A pool robot is lifted, full of water, by a handle on its cap: 70 N upward at (0, 146). You're designing its upper, load-bearing part. Datum: robot centre, floor level, mm.

It lies on the cap from the front to about y 48, between these inner and outer edges: (0, -104.5, 131) and (0, -127, 108); (±56.5, -78.5, 137) and (±70.5, -95.5, 118); (±73.5, 0, 144) and (±92.4, 0, 131.5); (±72, 43, 148) and (±90.3, 55, 137.5). The cap has tapered pockets, 7.3 to 7.6 mm across at the floor and screwed from below, at (±63.5, -87), (±83, 2.4) and (±82.5, 34.5), with floors at z 118, 129.5 and 132. From the second pocket on each side a slot for a rib runs back to the end of the cap's support. It is 2.6 mm wide at its floor, which falls from 0.5 to 4.4 mm below the line between those edges.

Behind that it stands free, with 40 mm beneath for a hand or a pole hook. Separate covers close it from below, with screws at (±69.2, 98.7), (±56.4, 121.7) and (±23.8, 142.7).

In front, an outlet lid 31.6 mm wide reaches y -117.5 and swings up. Sun, chlorine, parcel drops. 50,000 a year.

The free arch decides this part. Each side carries 35 N at a lever of 146 - 34.5 = 111.5 mm from the last pocket, so 3.9 N m. That calls for a stiff plastic: PBT with 30% glass, injection moulded and painted.

The ring is one closed loop, a shell about 2.4 mm thick and open below, so it pulls straight off its core. Where it leaves the cap, a rib runs along the middle of the shell from the second pocket into the arch. It is 2.4 mm thick at the top and 10 to 12 mm deep beyond the cap, because depth stiffens it most for its weight, and it ends at the first of the covers' screws. Strength at 70 N is still to be tested.

Six bosses, 6.6 mm across at the root and 6.4 mm at the foot, stand in the cap's pockets. Six more take the covers' screws and end 3 mm below the seam.

At the front a notch about 38 mm wide, which reaches to y -121, clears the outlet lid by some 3 mm all round.

The model, in FreeCAD:

```python
"""Handle ring."""

import math
import FreeCAD as App
import Part
from FreeCAD import Vector

WALL = 2.4
PILOT = 2.3
BOSS = 6.4
HANDLE = (((0, -104.5, 131.1), (0, -127.3, 108.2), 1.8, 1), ((30, -99.5, 132.8), (41, -120.5, 110.2), 1.9, 1), ((56.5, -78.5, 137.4), (70.5, -95.5, 118), 2.3, 1),
          ((71, -41, 142), (86.7, -53, 127.6), 2.8, 2), ((73.5, 0, 143.8), (92.4, 0, 131.5), 3.8, 3), ((72, 43, 148), (90.3, 55, 137.5), 4.6, 7),
          ((62.5, 85, 152.5), (79.7, 104, 143), 5.0, 9), ((41, 121.5, 153.8), (49.5, 144.5, 147), 4.8, 9), ((0, 134, 153), (0, 158, 148.5), 4.6, 9))
HANDLE_LIP = 2.4
RING_NOTCH = (19.0, -121.3)
RING_POSTS = ((2.0, 118.0), (4.05, 129.5), (4.7, 132.0))  # station, z of the foot
LINER_POSTS, GRIP_POST, POST_DROP = (6.1, 6.65), 7.5, 3.0  # stations, and how far under the seam the posts end


def outline(corners, z, inset=0.0):
    """A closed wire at height z round convex corners (x, y, radius), drawn in by the inset."""
    runs = []
    for k, (x, y, r) in enumerate(corners):
        before, after = corners[k - 1], corners[(k + 1) % len(corners)]
        corner = Vector(x, y, z)
        back = (Vector(before[0], before[1], z) - corner).normalize()
        ahead = (Vector(after[0], after[1], z) - corner).normalize()
        inward = (back + ahead).normalize()
        half = back.getAngle(ahead) / 2
        corner = corner + inward * (inset / math.sin(half))
        if r:
            r -= inset
            reach = r / math.tan(half)
            runs.append([corner + back * reach, corner + inward * (r / math.sin(half) - r), corner + ahead * reach])
        else:
            runs.append([corner])
    edges = []
    for a, b in zip(runs, runs[1:] + runs[:1]):
        if len(a) == 3:
            edges.append(Part.Arc(*a).toShape())
        edges.append(Part.LineSegment(a[-1], b[0]).toShape())
    return Part.Wire(edges)


def prism(corners, z0, z1, draft=1.0):
    """An outline in XY, stood from z0 to z1; it narrows on the way by the draft."""
    inset = abs(z1 - z0) * math.tan(math.radians(draft))
    return Part.makeLoft([outline(corners, z0), outline(corners, z1, inset)], True, True)


def post(at, d, z0, z1, draft):
    """A round post or hole, d across at z0; it narrows toward z1 by the draft."""
    high = abs(z1 - z0)
    return Part.makeCone(d / 2, d / 2 - high * math.tan(math.radians(draft)), high, Vector(*at, z0), Vector(0, 0, math.copysign(1, z1 - z0)))


def pilot(at, z0, z1, d=PILOT):
    """A screw's pilot hole from its mouth at z0, with a lead-in."""
    return post(at, d + 0.08, z0, z1, 0.55).fuse(post(at, d + 0.8, z0, z0 + math.copysign(0.5, z1 - z0), 45))


def station(t):
    """Inner foot, outer foot, crown and belly at any place t along the handle, 0 in front to 8 behind."""
    rows = [(*i, *o, crown, belly) for i, o, crown, belly in HANDLE]
    turned = lambda r: (-r[0], *r[1:3], -r[3], *r[4:])
    rows = [turned(rows[1]), *rows, turned(rows[-2])]
    k = min(int(t), len(HANDLE) - 2)
    u = t - k
    v = [b + u * (c - a) / 2 + u * u * (2 * a - 5 * b + 4 * c - d) / 2 + u ** 3 * (3 * b - a - 3 * c + d) / 2 for a, b, c, d in zip(*rows[k:k + 4])]
    return Vector(*v[:3]), Vector(*v[3:6]), v[6], v[7]


def handle_spot(t):
    inner, outer, _, _ = station(t)
    return (inner + outer) * 0.5


def handle_loft(section, t0=0.0, t1=8.0):
    """Half the handle through sections; section(place, crown, belly, wall) gives runs of points, each a line or a curve."""
    count, wires = max(round(3 * (t1 - t0)), 4), []
    for k in range(count + 1):
        inner, outer, crown, belly = station(t0 + (t1 - t0) * k / count)
        chord = outer - inner
        flat = Vector(chord.x, chord.y, 0)
        place = lambda s, up, out=0.0: inner + chord * (s + out / flat.Length) + Vector(0, 0, up)
        runs = section(place, crown, belly, WALL * chord.Length / flat.Length)
        edges = []
        for a, b in zip(runs, runs[1:] + runs[:1]):
            if len(a) > 2:
                curve = Part.BSplineCurve()
                curve.interpolate(Points=a, Parameters=[float(i) for i in range(len(a))])
                edges.append(curve.toShape())
            else:
                edges.append(Part.LineSegment(*a).toShape())
            if (a[-1] - b[0]).Length > 1e-6:
                edges.append(Part.LineSegment(a[-1], b[0]).toShape())
        wires.append(Part.Wire(edges))
    return Part.makeLoft(wires, True, False, False, 8)


def crown_run(place, crown, drop=0.0, inset=0.1):
    shape = ((0.07, 0.5), (0.22, 0.88), (0.46, 1), (0.71, 0.84), (0.9, 0.44))
    return [place(0, HANDLE_LIP - drop, inset), *(place(s, HANDLE_LIP + crown * f - drop, inset * (1 - 2 * s)) for s, f in shape), place(1, HANDLE_LIP - drop, -inset)]


def ring_section(place, crown, belly, wall):
    high = HANDLE_LIP + crown - wall
    hollow = [place(1, 0, -2), place(0.78, 0.68 * high), place(0.48, high), place(0.22, 0.8 * high), place(0, 0, 2)]
    return [[place(0, 0), place(0, HANDLE_LIP, 0.1)], crown_run(place, crown), [place(1, 0), place(1, 0, -2)], hollow]


def ring_half_wall(place, crown, belly, wall):
    """All that lies under the middle of the ring's wall."""
    return [crown_run(place, crown, wall / 2, 1), [place(1, -45, -1), place(0, -45, 1)]]


def spine():
    """The deep rib that carries the arch from the bosses in the cap."""
    def section(place, crown, belly, wall):
        top, foot = HANDLE_LIP + crown - wall / 2, 2.9 - belly
        return [[place(0.5, top, -1.2), place(0.5, top, 1.2)], [place(0.5, foot, 1), place(0.5, foot, -1)]]
    return handle_loft(section, RING_POSTS[1][0], LINER_POSTS[0])


def ring_notch(grow=0.0):
    half, end = RING_NOTCH
    x, y, r = half + 3 + grow, end - 3 - grow, 6 + grow
    return prism([(-x, y, r), (x, y, r), (x, -90, r), (-x, -90, r)], 145, 105, 6 if not grow else 5.5)


def notch_bevel():
    """It breaks the notch's upper edge, in the plane of the ring's face."""
    half, end = RING_NOTCH
    bevel = prism([(half + 3.1, 0, 6.5), (half + 5.6, 34, 0), (-half - 5.6, 34, 0), (-half - 3.1, 0, 6.5)], 0, -4.6, 42)
    bevel.Placement = App.Placement(Vector(0, end - 4.9, 116.9), App.Rotation(Vector(1, 0, 0), math.degrees(math.atan2(0.66, 0.75))))
    return bevel


ring = handle_loft(ring_section, -2 / 3, 26 / 3)
ring = ring.common(Part.makeBox(200, 400, 300, Vector(0, -200, 0)))
x, y, z = handle_spot(LINER_POSTS[0])
ring = ring.fuse(spine().cut(post((x, y), 10.8, z - 14, z - POST_DROP + 0.2, 1)))
feet = [*RING_POSTS, *((t, handle_spot(t).z - POST_DROP) for t in (*LINER_POSTS, GRIP_POST))]
for t, foot in feet:
    x, y, z = handle_spot(t)
    ring = ring.fuse(post((x, y), BOSS + 0.4, z + 12, foot, 0.6).common(handle_loft(ring_half_wall, t - 0.35, t + 0.35)))
    ring = ring.cut(pilot((x, y), foot, min(foot + 12, z + station(t)[2] + 0.4), PILOT + 0.1))
ring = ring.fuse(ring_notch(1.8).common(handle_loft(lambda place, crown, belly, wall: [crown_run(place, crown, wall / 2, 1), [place(1, 0.1, -1), place(0, 0.1, 1)]], 0, 1)))
ring = ring.cut(ring_notch()).cut(notch_bevel())

result = ring.fuse(ring.mirror(Vector(0, 0, 0), Vector(1, 0, 0))).removeSplitter()
Part.show(result)
```
